For a dispensing robot's head we want the vertical ram, which carries a 5 kg tool through 100 mm. Coordinates with the ram up: x from the head's middle, y rearward, z above the bench.

- Two guide blocks, 32 wide: x -22.5, z 488.5 and 531.5, faces y 85, M3 threads on 20 (z) x 25.
- Belt clamp: face y 75, M3 at x 11.5, z 503.5 and 517.5; 3 mm dowel between them at z 510.5, standing out 4.5 mm.
- Stop block: face y 75, M4 at x 33, z 488 and 518.
- Tool block below z 334: M4 at x ±34, y 61; 4 mm dowels at x ±34, y 70.
- Head bolts behind the ram, heads 7 mm wide: x -34.5 and 26.5, z 367 and 455. They must be reached with the ram in place.
- Idler's locking screws behind the ram, M4 for a 3 mm key: x -2 and 15, z 360.5. They must be reached with the ram down.
- Room: x ±41.8, y from 48.2; an idler reaches forward to y 87.5.

The head accelerates sideways at 5 m/s². 400 a year.

A hollow extrusion in 6063 keeps the moving mass low: 78 mm wide, 218 long, about 0.8 kg. Only the seats, ends and holes are machined.

**Section.** The front stands at y 52, 3.8 mm behind the room's limit. A cell of 58 x 14 mm leaves side walls of 10 mm, and the tool's threads and dowels sit in their middle. The back is stepped: y 85 for the guide blocks, y 75 for clamp and stop, which clears the idler by 12.5 mm. A small rib between the levels lies against the blocks' sides and sets the ram straight.

**Stiffness.** The tool pushes sideways with 5 x 5 = 25 N, 160 mm below the lower block. The ram bends 25 x 160³ / (3 x 69,000 x 820,000) = 0.0006 mm.

**Access.** Screws for blocks and clamp go in from the front through deep counterbores. Two holes of 7.5 mm lead to the head bolts: to the upper pair with the ram up, to the lower with it let down 88 mm. Two of 5 mm let a key through to the idler's locking screws when the ram is down the full 100 mm.

The part in FreeCAD (millimetres):

```python
"""Ram."""

import math

import FreeCAD as App
import Part
from FreeCAD import Vector

Z_TRAVEL = 100
RAIL_SEAT = 14  # height over the drive plane, which lies at y 115; it counts forward
BLOCK_W = 32
BLOCK_H = 16
BLOCK_HOLES = (20, 25)
BLOCK_SPREAD = 43  # between the two blocks of a rail
BLOCK_TOP = RAIL_SEAT + BLOCK_H
BLOCK_SCREW_SEAT = BLOCK_TOP + 6.5
ROOF = 40
CARRIAGE_TOP = 46
DATUM_FOOT = BLOCK_TOP - 2
BELT_PITCH = 3
PULLEY_TEETH, Z_PULLEY_TEETH = 20, 14  # Z lifts the tool, and is geared lower; all idlers have the larger number
SHORT_BELT = 432
SHORT_SPAN = (SHORT_BELT - (PULLEY_TEETH + Z_PULLEY_TEETH) * BELT_PITCH / 2) / 2
LOCK_AT = [(18, -8.5), (18, 8.5)]
JAW_LANE = 5
JAW_DOWEL = 3
JAW_MOUNTS = [(-7, JAW_LANE), (7, JAW_LANE)]
BEAM_Z = 411
HEAD_BOLTS = [(x, side * 44) for side in (-1, 1) for x in (-34.5, 26.5)]  # in the head's frame: one each side of the Z rail and the belt
HEAD_BOLT_SINK = 7.5
Z_PLANE, Z_MOTOR, Z_BELT_X, Z_RAIL_X, Z_RAIL_MID, Z_JAW = 115, 569, 6.5, -22.5, 460, 58.5
DOG_X = 33
DOG_Z = 503
DOG_SCREWS = (-15, 15)
KEY_HOLE = 5  # for the keys that set a belt's tension
RAM_HALF, RAM_FRONT, RAM_R, RAM_BOTTOM, RAM_TOP = 39, 52, 6, 334, 552
RAM_PAD, RAM_CELL = -5, (29, 55, 69)
RAM_DATUM = Z_RAIL_X + BLOCK_W / 2
TOOL_BOLTS, TOOL_PINS = [(x, 61) for x in (-34, 34)], [(x, 70) for x in (-34, 34)]
PITCH = {3: 0.5, 4: 0.7, 5: 0.8, 6: 1}
CLEAR = {3: 3.4, 4: 4.5, 5: 5.5, 6: 6.6}
LEAD_IN, DRILL_POINT = 0.3, 140
UP, FORE, AFT = Vector(0, 0, 1), Vector(0, -1, 0), Vector(0, 1, 0)


def drilled(d, depth, way, at):
    return [Part.makeCylinder(d / 2, depth, Vector(*p), way) for p in at]


def point_length(d):
    return d / 2 / math.tan(math.radians(DRILL_POINT / 2))


def drill_points(d, depth, way, at):
    """The cones that a drill leaves at the bottom of blind holes."""
    return [Part.makeCone(d / 2, 0, point_length(d), Vector(*p) + way * depth, way) for p in at]


def tapped(thread, depth, way, at):
    core, full = thread - PITCH[thread], depth + 3 * PITCH[thread]
    return drilled(thread, depth, way, at) + drilled(core, full, way, at) + drill_points(core, full, way, at)


def cleared(thread, depth, way, at, sink):
    return drilled(CLEAR[thread], depth, way, at) + drilled(sink[0], sink[1], way, at)


def reamed(d, depth, way, at, through=False):
    mouths = [Part.makeCone(d / 2 + LEAD_IN, d / 2, LEAD_IN, Vector(*p), way) for p in at]
    if through:
        return mouths + drilled(d, depth, way, at)
    full = depth + 1
    return mouths + drilled(d, full, way, at) + drill_points(d - 0.15, full, way, at)


def square(x, y):
    return [(a * x / 2, b * y / 2) for a in (-1, 1) for b in (-1, 1)]


def upright_edges(shape):
    return [e for e in shape.Edges if e.BoundBox.ZLength > 1]


BLOCKS_Z = Z_RAIL_MID + Z_TRAVEL / 2
JAW_Z = Z_MOTOR - Z_JAW
LOCK_Z = Z_MOTOR - SHORT_SPAN
BACK, SEAT, RIB = Z_PLANE - ROOF, Z_PLANE - BLOCK_TOP, Z_PLANE - DATUM_FOOT

ram_holes = []
# jaw dowel
ram_holes += reamed(JAW_DOWEL, CARRIAGE_TOP - ROOF, FORE, [(Z_BELT_X + JAW_LANE, BACK, JAW_Z)], True)
# block
ram_holes += cleared(3, SEAT - RAM_FRONT, AFT,
                     [(Z_RAIL_X + x, RAM_FRONT, BLOCKS_Z + side * BLOCK_SPREAD / 2 + z)
                      for side in (-1, 1) for z, x in square(*BLOCK_HOLES)],
                     (6, Z_PLANE - BLOCK_SCREW_SEAT - RAM_FRONT))
# jaw
ram_holes += cleared(3, BACK - RAM_FRONT, AFT,
                     [(Z_BELT_X + x, RAM_FRONT, JAW_Z - z) for z, x in JAW_MOUNTS],
                     (6, BACK - RAM_FRONT - 3))
# key: over the idler's screws when the ram is down
ram_holes += drilled(KEY_HOLE, BACK - RAM_FRONT, AFT,
                     [(Z_BELT_X + x, RAM_FRONT, LOCK_Z - z + Z_TRAVEL) for z, x in LOCK_AT])
# the head's bolts go in through these, the lower pair with the ram let down
for (x, z), y in zip(HEAD_BOLTS[2:], (SEAT, BACK)):
    ram_holes += drilled(HEAD_BOLT_SINK, y - RAM_FRONT, FORE, [(x, y, BEAM_Z + z)])
# dog
ram_holes += tapped(4, 10, FORE, [(DOG_X, BACK, DOG_Z + z) for z in DOG_SCREWS])
# tool
ram_holes += tapped(4, 11, UP, [(x, y, RAM_BOTTOM) for x, y in TOOL_BOLTS])
# dowel
ram_holes += reamed(4, 8, UP, [(x, y, RAM_BOTTOM) for x, y in TOOL_PINS])

# The extrusion's outline and its cell, in (x, y)
outline = [(-RAM_HALF, RAM_FRONT), (RAM_HALF, RAM_FRONT), (RAM_HALF, BACK), (RAM_PAD, BACK),
           (RAM_PAD, RIB), (RAM_DATUM, RIB), (RAM_DATUM, SEAT), (-RAM_HALF, SEAT)]
length = RAM_TOP - RAM_BOTTOM
wire = Part.makePolygon([Vector(x, y, RAM_BOTTOM) for x, y in outline + outline[:1]])
ram = Part.Face(wire).extrude(UP * length)
ram = ram.makeFillet(RAM_R, [e for e in upright_edges(ram) if e.CenterOfMass.y < RAM_FRONT + 1])

half, front, back = RAM_CELL
cell = Part.makeBox(2 * half, back - front, length, Vector(-half, front, RAM_BOTTOM))
cell = cell.makeFillet(2, upright_edges(cell))

ram = ram.cut(cell).cut(ram_holes).removeSplitter()

result = ram
Part.show(result)
```
